This is the general wood blade packed with a jigsaw. It is clamped at the top, goes up and down 18 mm, and should pull the saw against the work as it cuts.

Heights are from the sole, at the bottom of the stroke:

- Standard T-shank: 6.3 wide, lugs 1.2 proud each side starting at 26.3, 45-degree shoulders from 29.7, a 4 mm tang ending at 35. Thickness 1.2 to 1.45.
- Back edge in line with the shank's. A grooved wheel supports it there, centred at 9.4; the groove is 1.6 wide and 2.5 deep.
- The work is up to 38 thick, right under the sole. The end must stay below it at the top of the stroke.
- Push: 100 N over the work's thickness. Pull: 160 N.
- It must turn in curves without binding.
- 100,000 a year.

The teeth must cover 38 mm of work at both ends of an 18 mm stroke. I make the blade 100 mm long, with 25 teeth at 3 mm pitch. At the bottom of the stroke they run from 61 mm below the sole to 11 above; at the top, the lowest is still 43 below. Their steep faces look up, so cutting pulls the saw down.

Tool steel O1 is blanked 1.4 mm thick, hardened to 56 HRC and ground. The blade is 8 mm wide, 6.4 behind the gullets. The push acts 28.4 mm below the wheel: 100 × 28.4 = 2,840 N·mm on a section modulus of 8.2 mm³ gives about 350 MPa, well within hardened steel.

Behind the teeth each side is ground 0.1 mm lower. That frees the back in curves and leaves 0.2 mm a side in the wheel's groove. The teeth are bevelled left and right in turn, so each cuts with a point. The end is cut off at a slant.

The part in CadQuery (millimetres):

```python
"""Blade, drawn from the side: Y is the height from the sole at the bottom of the stroke, X runs rearward from the toe of the saw's base."""

import math
import cadquery as cq

BLADE_T, BLADE_BACK, BLADE_W, BLADE_TOP, BLADE_L, TOOTH, TEETH, GULLET = 1.4, 33.5, 8, 35, 100, 3, 25, 1.6
SHANK_W, TANG_W, LUG, LUG_Z, LUG_H = 6.3, 4, 1.2, 26.3, 3.4
FLEAM, RELIEF, RELIEF_FROM = 60, 0.1, (27.5, 15)  # behind the teeth the blade is ground thinner


def tan(degrees):
    return math.tan(math.radians(degrees))


def blade_teeth():
    """For each tooth the gullet below it and its tip; the steep faces look up."""
    front, first = BLADE_BACK - BLADE_W, BLADE_TOP - BLADE_L + 4
    return [((front + GULLET, z - TOOTH + 0.3), (front, z)) for z in (first + k * TOOTH for k in range(TEETH))]


def shank_head():
    """The shank from the outer corner of its front lug over the tang to that of its rear lug."""
    lug, mid = SHANK_W / 2 + LUG, BLADE_BACK - SHANK_W / 2
    half = [(lug, LUG_Z + LUG_H), (TANG_W / 2, LUG_Z + LUG_H + lug - TANG_W / 2), (TANG_W / 2, BLADE_TOP)]
    return [(mid - x, z) for x, z in half] + [(mid + x, z) for x, z in half[::-1]]


def blade_outline():
    tip, neck = BLADE_TOP - BLADE_L, BLADE_BACK - SHANK_W
    shank = [(neck, LUG_Z), (neck - LUG, LUG_Z + LUG), *shank_head(), (BLADE_BACK + LUG, LUG_Z + LUG), (BLADE_BACK, LUG_Z)]
    points = [p for tooth in blade_teeth() for p in tooth]
    return [*points, (neck, points[-1][1] + 0.3), *shank, (BLADE_BACK, tip + 6), (BLADE_BACK - 3.5, tip)]


blade = cq.Workplane("XY").polyline(blade_outline()).close().extrude(BLADE_T / 2, both=True)

# the teeth are ground left and right in turn
for k, (gullet, tip) in enumerate(blade_teeth()):
    way = cq.Vector(*gullet) - cq.Vector(*tip)
    side = (-1) ** k * BLADE_T / 2
    across = cq.Plane(origin=(*tip, 0), xDir=(-way.y, way.x, 0), normal=(way.x, way.y, 0))
    wedge = (
        cq.Workplane(across)
        .polyline([(0, -side), (0, side), (BLADE_T / tan(FLEAM), side)])
        .close()
        .extrude(0.7 * way.Length + 0.5)
    )
    blade = blade.cut(wedge)

relief_end = BLADE_TOP - BLADE_L - 1
for z in (BLADE_T / 2, -BLADE_T / 2):
    relief = cq.Workplane("XY", origin=(RELIEF_FROM[0], relief_end, z - RELIEF)).box(
        BLADE_BACK + 1 - RELIEF_FROM[0], RELIEF_FROM[1] - relief_end, 2 * RELIEF, centered=False
    )
    blade = blade.cut(relief)

result = blade
```
